Through this pane the operator reads a 216 mm wide page while the teleprinter's front lid is shut. The lid is a 1.21 mm steel sheet with an opening 272 mm wide, which starts 28 mm from the lid's hinge corner and runs out through its rear edge at 96 mm; the pane lies under it, and the paper leaves behind the pane, past a guide lip 106 mm from the same corner. Four posts of 4.2 mm diameter stand out of the lid's underside, 152 mm to each side of the centre line and 45 and 79 mm from the hinge corner. The pane sees 0 to 50 °C, vehicle vibration and a wiping hand of about 5 N, and 1,200 are needed a year.

Clear acrylic, 3 mm thick, suits a pane in a vehicle: it is light and does not splinter as glass does. It is laser cut from sheet, with corners of 2 mm.

It measures 320 x 79 mm. It laps the lid by 24 mm at each end, where the posts are, and by 5 mm along the front. Its rear edge is free and ends at 102 mm, 4 mm before the guide lip, which leaves the slot for the paper.

Acrylic grows more than steel. Over the 304 mm between the posts and 30 °C of change, the difference is 304 x 30 x 0.000058 = 0.5 mm, or about 0.3 mm at each end. The four holes are 5.5 mm and leave 0.65 mm all round the posts.

Wiping with 5 N at mid-span gives 5 x 304 / 4 / 118 = 3 MPa.

CAD program (CadQuery, mm):

```python
"""Window."""

import cadquery as cq

WINDOW_W, WINDOW_FROM, WINDOW_TO, WINDOW_T = 320, 23, 102, 3
CLAMP_X, CLAMP_S, CLAMP_PITCH = 152, 62, 34
CLAMP_SCREWS = [(x, CLAMP_S + s) for x in (CLAMP_X, -CLAMP_X) for s in (-CLAMP_PITCH / 2, CLAMP_PITCH / 2)]

window = (
    cq.Workplane("XY")
    .center(0, (WINDOW_FROM + WINDOW_TO) / 2)
    .rect(WINDOW_W, WINDOW_TO - WINDOW_FROM)
    .extrude(WINDOW_T)
    .edges("|Z")
    .fillet(2)
)
window = window.cut(
    cq.Workplane("XY")
    .pushPoints(CLAMP_SCREWS)
    .circle(5.5 / 2)  # room to expand
    .extrude(WINDOW_T)
)

result = window
```
